Design a clamp that holds a round vacuum flange down on a steel plate; we use 4,000 a year. Datum: the bolt's axis at the plate's top. "In" is towards the flange's centre, 55 mm away.

When tight, the flange spans 3.9 to 15.9 mm up, with its rim 7.5 mm in. Press on the floor of its back recess, 13.9 mm up. A ridge between 7.5 and 10 mm in borders the recess, and a pipe starts 16.65 mm in at its largest. Before the seal is squeezed, the flange stands 1.43 mm higher.

The bolt is M8 x 35 with a 16 x 1.6 mm washer, and must enter the plate by 9 to 10 mm. It is steel and pulls 8 kN, or up to 12 kN when baked. The flange needs at least 1 kN from each clamp.

The clamp works in air and is baked at 150 °C with the joint. Cost matters.

One outline throughout lets the clamp be sawn from extruded aluminium 6061-T6, drilled once and anodised, which is cheap at 4,000 a year.

It works as a lever. The heel bears 9.1 mm behind the bolt and the nose 14.5 mm in front, so 39% of the pull, 3.1 kN, reaches the flange. The nose is 13.9 mm above the heel, so the tight clamp stands level. At 23.8 mm high it lets the bolt enter 9.6 mm.

While the seal is still high the clamp tilts, which needs 1.2 mm of play along the hole; 10.5 mm gives 2.5 mm.

The jaw clears the ridge by 0.7 mm. Its root is rounded R3 and set back 1 mm, because stress peaks there: an estimated 230 MPa against 240 MPa yield, to be tested. Only 1.3 mm of wall remains to the hole. Baking raises the peak to about 345 MPa, so the root yields once; recheck the torque afterwards.

The part in FreeCAD (millimetres):

```python
"""Claw."""

import math

import FreeCAD as App
import Part
from FreeCAD import Vector

CORNER_R = 0.5  # small corners of the extrusion
FLANGE_T = 12
RECESS_DEPTH = 2
WEB_T = 3.9
CLAW_W, CLAW_H, CLAW_HOLE = 20, 23.8, 10.5
NOSE_X, THROAT_X, BACK_X = -16.5, -7.3, 11  # the throat stands 0.2 off the flange's rim
NOSE_W, NOSE_Z = 4, WEB_T + FLANGE_T - RECESS_DEPTH
NOSE_H = RECESS_DEPTH + 0.7  # the jaw stays clear of the flange's ridge
THROAT_R, THROAT_RELIEF = 3, 1  # the jaw's root is rounded and set back, to stay under yield at full torque
HEEL_W, HEEL_H = 3.8, 3.6
FLANK = 6  # degrees of slope inside nose and heel
BROW_R, BACK_R = 4, 1.5
CLAW_OUTLINE = [  # x, z, corner radius
    (BACK_X, 0, CORNER_R),
    (BACK_X, CLAW_H, BACK_R),
    (NOSE_X, CLAW_H, BROW_R),
    (NOSE_X, NOSE_Z, CORNER_R),
    (NOSE_X + NOSE_W, NOSE_Z, CORNER_R),
    (NOSE_X + NOSE_W + NOSE_H * math.tan(math.radians(FLANK)), NOSE_Z + NOSE_H, CORNER_R),
    (THROAT_X + THROAT_RELIEF, NOSE_Z + NOSE_H, THROAT_R),
    (THROAT_X, HEEL_H, CORNER_R),
    (BACK_X - HEEL_W - HEEL_H * math.tan(math.radians(FLANK)), HEEL_H, CORNER_R),
    (BACK_X - HEEL_W, 0, CORNER_R),
]


def corner_arc(before, corner, after, radius):
    """Start, middle and end of the arc that rounds a corner."""
    to_before = (before - corner).normalize()
    to_after = (after - corner).normalize()
    inward = (to_before + to_after).normalize()
    half = to_before.getAngle(to_after) / 2
    setback = radius / math.tan(half)
    return (
        corner + to_before * setback,
        corner + inward * (radius / math.sin(half) - radius),
        corner + to_after * setback,
    )


points = [Vector(x, -CLAW_W / 2, z) for x, z, _ in CLAW_OUTLINE]
arcs = []
for i, (_, _, radius) in enumerate(CLAW_OUTLINE):
    arcs.append(corner_arc(points[i - 1], points[i], points[(i + 1) % len(points)], radius))

edges = []
for i, (start, middle, end) in enumerate(arcs):
    edges.append(Part.Arc(start, middle, end).toShape())
    edges.append(Part.LineSegment(end, arcs[(i + 1) % len(arcs)][0]).toShape())

section = Part.Face(Part.Wire(edges))
claw = section.extrude(Vector(0, CLAW_W, 0))
claw = claw.cut(Part.makeCylinder(CLAW_HOLE / 2, CLAW_H + 2, Vector(0, 0, -1)))

result = claw
Part.show(result)
```
